Between a drone's left boom and the wing above it sits a saddle that passes the boom's load on and fairs the gap; 100 are needed a year. Measure from the front wing bolt, on top of the boom's 20 mm wide tube. M5 bolts pass at 0 and 137 aft. The wing's bearing face is 9.1 above the tube, seen through openings of 29 x 13 mm in a skin whose outside is 8.1 above. The wing reaches from 42 ahead to 200 aft. The boom's shell is 40 wide, its top 3.5 above the tube, with a slot 32 wide from 39 ahead to 147 aft. A 36 x 8 mm power plug passes at 86 aft, 11 toward the fuselage. Leg screws with 9.5 mm heads, 48 and 62 ahead, are reached from above. One motor at full thrust presses with 220 N at the front bolt.

The thrust has to go from the tube to the wing's bearing face without touching either thin skin. So a keel 18 mm wide goes down through the slot onto the tube, and two pads of 28 x 12 mm rise from there to the bearing face round the bolts. A pad has about 280 mm² left round its 5.5 mm hole, so 220 N is 0.8 MPa, which PA12 carries easily.

Everything else is fairing. It keeps about 0.3 to 0.4 mm off the boom's shell and the wing's skin, whose formed surfaces vary. Its shape blends two curved bodies and would need an awkward mould; sintering needs none.

Wells ahead of and behind the front bolt save weight, and the power plug passes through the longer one. An 11 mm hole, and half of one in the front end, give a driver the leg screws. The fairing would taper to nothing at both ends, so I cut it off at the front leg screw and 206 mm behind the datum, before the edges get too thin to sinter.

The model, in build123d:

```python
"""Pylon left.

x runs aft and z up; in the finished part the fuselage lies toward +y. The brief's datum, the front wing bolt on top of the boom's tube, is at (388, 0, 194.5).
The tube is called the core here, and the wing's bearing face is the underside of the boom rib.
"""

import math
from bisect import bisect
from functools import cache
from itertools import accumulate
from build123d import *

CLEAR = {2: 2.4, 2.2: 2.6, 2.5: 2.9, 3: 3.4, 4: 4.5, 5: 5.5, 6: 6.6}  # clearance holes by screw size
SEAM = 0.08  # each half shell ends this far from its parting plane
STUB = ((60, 318, 596), (100, 327, 592))  # span station, leading and trailing edge at each end of a panel
INNER = (STUB[1], (380, 347, 588))
NOSE_OF_WING = (347, 212.5)
INCIDENCE = 2.1
CAMBER = (0.20, 0.27, 0.24)  # weights of the upper surface at nose, middle and tail
FLAT_FROM = 0.2  # the underside is flat aft of this share of the chord
SKIN = 1.0
ESC_BAY_AT = (462, 178)
BOOM_Y = 360
BOOM_X = 424
BOOM_HALF = 411
BOOM_Z = 185
BOOM = [  # distance from either end, half width, bottom, top, widest line, fullness
    (0, 0, 185, 185, 185, 2.4, 2.4),
    (5, 16, 180, 191, 185, 2.7, 2.6),
    (15, 26, 176, 196, 185, 3.3, 2.8),
    (28, 32, 174, 198, 185, 3.8, 3),
    (41, 34, 172.5, 198, 185, 4, 3),
    (65, 30, 171, 198, 185, 3.7, 3.2),
    (115, 20, 171, 198, 185, 3.2, 3.2),
    (411, 20, 171, 198, 185, 3.2, 3.2),
]
CORE = 20
CORE_Z = 184.5
BOOM_BOLTS = (388, 525)
LEG_SCREWS = (326, 340)
BOLT_ACCESS = 11
PYLON = [(308, 5, 196), (322, 13, 199), (335, 17, 204), (347, 18, 211), (365, 18.5, 215), (450, 18.5, 212), (560, 18.5, 208), (586, 16, 202), (596, 12, 199), (606, 5, 196)]  # station, half width, top
PYLON_END, PYLON_CORNER = 594, 16  # its tail stops short of a feather edge
PYLON_PAD, FREE_SIDE = (28, 12), 0.4  # pads that bear on the boom rib, and the room that a formed skin's free side needs
PYLON_SLOT = (349, 535, 32)
CHORD = Pos(NOSE_OF_WING[0], 0, NOSE_OF_WING[1]) * Rot(0, INCIDENCE, 0) * Pos(-NOSE_OF_WING[0], 0, 0)  # the skins' parting plane


def between(rows, t):
    """The values at t on the straight line through two rows (t, values...)."""
    a, b = rows
    return [u + (v - u) * (t - a[0]) / (b[0] - a[0]) for u, v in zip(a[1:], b[1:])]


def smooth(rows, t):
    """The values at t on curves that pass through the rows (t, values...) and never overshoot them."""
    t = min(max(t, rows[0][0]), rows[-1][0])
    k = min(bisect([r[0] for r in rows], t), len(rows) - 1) - 1
    rate = lambda i: [(v - u) / (rows[i + 1][0] - rows[i][0]) for u, v in zip(rows[i][1:], rows[i + 1][1:])]
    slope = lambda i: [2 * p * q / (p + q) if p * q > 0 else 0 for p, q in zip(rate(max(i - 1, 0)), rate(min(i, len(rows) - 2)))]
    h = rows[k + 1][0] - rows[k][0]
    s = (t - rows[k][0]) / h
    return [(1 + 2 * s) * (1 - s) ** 2 * a + s * (1 - s) ** 2 * h * p + s * s * (3 - 2 * s) * b + s * s * (s - 1) * h * q for a, b, p, q in zip(rows[k][1:], rows[k + 1][1:], slope(k), slope(k + 1))]


def oval(x, half, bottom, top, mid, above, below):
    """A section across x: two superelliptic arches that meet at the widest line."""
    edges = []
    for high, power in ((top - mid, above), (bottom - mid, below)):
        turns = [k * math.pi / 400 for k in range(401)]
        fine = [Vector(x, half * math.copysign(abs(math.cos(t)) ** (2 / power), math.cos(t)), mid + high * (math.sin(t) ** (2 / power) if 0 < k < 400 else 0)) for k, t in enumerate(turns)]
        run = [0, *accumulate((b - a).length for a, b in zip(fine, fine[1:]))]
        spots = [(bisect(run, s := run[-1] * k / 12) - 1, s) for k in range(1, 12)]
        points = [fine[0], *(fine[i] + (fine[i + 1] - fine[i]) * ((s - run[i]) / (run[i + 1] - run[i])) for i, s in spots), fine[-1]]
        ways = [Vector(0, 0, way * math.copysign(run[-1] / 12, high)) for way in (1, -1)]
        edges.append(Edge.make_spline(points, ways, parameters=list(range(13)), scale=False))
    return Wire(edges)


def girth(rows, x, inset=0.0):
    """The sizes of a round-nosed body at x, taken inset inside its skin."""
    table = [(math.sqrt(r[0]), *r[1:]) for r in rows]
    near = [(smooth(table, math.sqrt(max(x + inset * math.sin(a), 0))), inset * math.cos(a)) for a in (k * math.pi / 24 for k in range(-11, 12))]
    inner, outer = (min, max) if inset >= 0 else (max, min)
    return inner(s[0] - h for s, h in near), outer(s[1] + h for s, h in near), inner(s[2] - h for s, h in near), *near[11][0][3:]


def stations(first, last, count):
    """Stations that crowd toward a round nose."""
    return [first + (last - first) * ((k + 0.6) / (count + 0.6)) ** 2 for k in range(count + 1)]


def boom_sections(inset):
    front = stations(max(inset, 0), BOOM_HALF, 20)
    spots = [(d - BOOM_HALF, d) for d in front] + [(BOOM_HALF - d, d) for d in front[-2::-1]]
    return [oval(BOOM_X + x, *girth(BOOM, d, inset)) for x, d in spots]


@cache
def boom_body(inset=0.0):
    return Solid.make_loft(boom_sections(inset))


def wing_point(nose, tail, u, side):
    """Station and height over the chord of the inside of the skin, at the share u squared of the chord."""
    t, chord = u * u, tail - nose - 2 * SKIN
    if side > 0:
        high = u * (1 - t) * (CAMBER[0] * (1 - t) ** 2 + 2 * CAMBER[1] * t * (1 - t) + CAMBER[2] * t * t)
    else:
        high = -math.tan(math.radians(INCIDENCE)) * (1 - t) * math.copysign(math.sqrt(1 - (1 - min(t / FLAT_FROM, 1)) ** 2), u)
    return Vector(nose + SKIN + chord * t, 0, chord * high)


def wing_line(nose, tail, side, offset, end=1.0):
    """The upper (1) or lower (-1) line of a wing section, offset outward from the inside of the skin."""
    points = []
    for u in (k / 24 * math.sqrt(end) for k in range(25)):
        way = (wing_point(nose, tail, u + 1e-4, side) - wing_point(nose, tail, u - 1e-4, side)).normalized()
        points.append(wing_point(nose, tail, u, side) + Vector(-way.Z, 0, way.X) * offset * side)
    return Edge.make_spline(points, parameters=list(range(25)))


def wing_section(nose, tail, offset, end=1.0):
    upper, lower = (wing_line(nose, tail, side, offset, end) for side in (1, -1))
    return Wire([upper, Edge.make_line(upper @ 1, lower @ 1), lower])


def wing_body(panel, y0, y1, offset, end=1.0):
    return Solid.make_loft([CHORD * Pos(0, y, 0) * wing_section(*between(panel, y), offset, end) for y in (y0, y1)], ruled=True)


def wing_height(panel, x, y, side):
    """Height of the outside of the wing at a point of its plan."""
    nose, tail = between(panel, y)
    inside = wing_point(nose, tail, math.sqrt((x - nose - SKIN) / (tail - nose - 2 * SKIN)), side)
    return (CHORD * Pos(inside)).position.Z + side * (SKIN + SEAM)


FLOOR_Z = wing_height(INNER, *ESC_BAY_AT, -1)  # the flat underside of the inner panel
HARDPOINT_Z = FLOOR_Z + SKIN + SEAM + 0.05  # underside of the boom rib


def block(x0, x1, y0, y1, z0, z1):
    return Solid.make_box(x1 - x0, y1 - y0, z1 - z0, Plane((x0, y0, z0)))


def cut(*tools):
    add(list(tools), mode=Mode.SUBTRACT)


def window(x0, x1, y0, y1, radius, mode=Mode.SUBTRACT):
    """A rounded opening in the open sketch."""
    with Locations(((x0 + x1) / 2, (y0 + y1) / 2)):
        RectangleRounded(x1 - x0, y1 - y0, radius, mode=mode)


CORE_TOP = CORE_Z + CORE / 2


@cache
def make_pylon_right():
    """The saddle that blends the boom into the wing."""
    x0, x1, width = PYLON_SLOT
    steps = [PYLON[0][0] + (PYLON[-1][0] - PYLON[0][0]) * k / 30 for k in range(31)]
    with BuildPart() as part:
        add(Solid.make_loft([oval(x, half, BOOM_Z + 2, top, BOOM_Z + 7, 3.5, 2.5) for x in steps for half, top in [smooth(PYLON, x)]]))
        cut(boom_body(-FREE_SIDE), block(0, LEG_SCREWS[0], -30, 30, BOOM_Z, 230))  # its nose stops short of a feather edge
        with BuildSketch(Plane.XY.offset(BOOM_Z)):
            window(PYLON[0][0], PYLON_END, -BOOM[-1][1], BOOM[-1][1], PYLON_CORNER, Mode.ADD)
        extrude(amount=40, mode=Mode.INTERSECT)
        with BuildSketch(Plane.XY.offset(CORE_TOP)):  # the keel that bears on the core
            window(x0 + 0.5, x1 - 0.5, -CORE / 2 + 1, CORE / 2 - 1, 5, Mode.ADD)
        extrude(amount=6)
        cut(Pos(0, -BOOM_Y, 0) * wing_body(INNER, BOOM_Y - 25, BOOM_Y + 25, SKIN + FREE_SIDE))
        with BuildSketch(Plane.XY.offset(CORE_TOP)), Locations(*[(x, 0) for x in BOOM_BOLTS]):
            SlotOverall(*PYLON_PAD, rotation=90)
        extrude(amount=HARDPOINT_Z - CORE_TOP)
        with BuildSketch(Plane.XY.offset(BOOM_Z)):
            for first, last in ((x0 + 8, BOOM_BOLTS[0] - 9), (BOOM_BOLTS[0] + 9, BOOM_BOLTS[1] - 9)):
                window(first, last, 0.7 - width / 2, width / 2 - 0.7, 4, Mode.ADD)
            with Locations(*[(x, 0) for x in LEG_SCREWS]):
                Circle(BOLT_ACCESS / 2)
            with Locations(*[(x, 0) for x in BOOM_BOLTS]):
                Circle(CLEAR[5] / 2)
        extrude(amount=40, mode=Mode.SUBTRACT)
    return part.part


piece = make_pylon_right()

with BuildPart() as part:
    add(piece)
    mirror(about=Plane.XZ, mode=Mode.REPLACE)

result = part.part
```
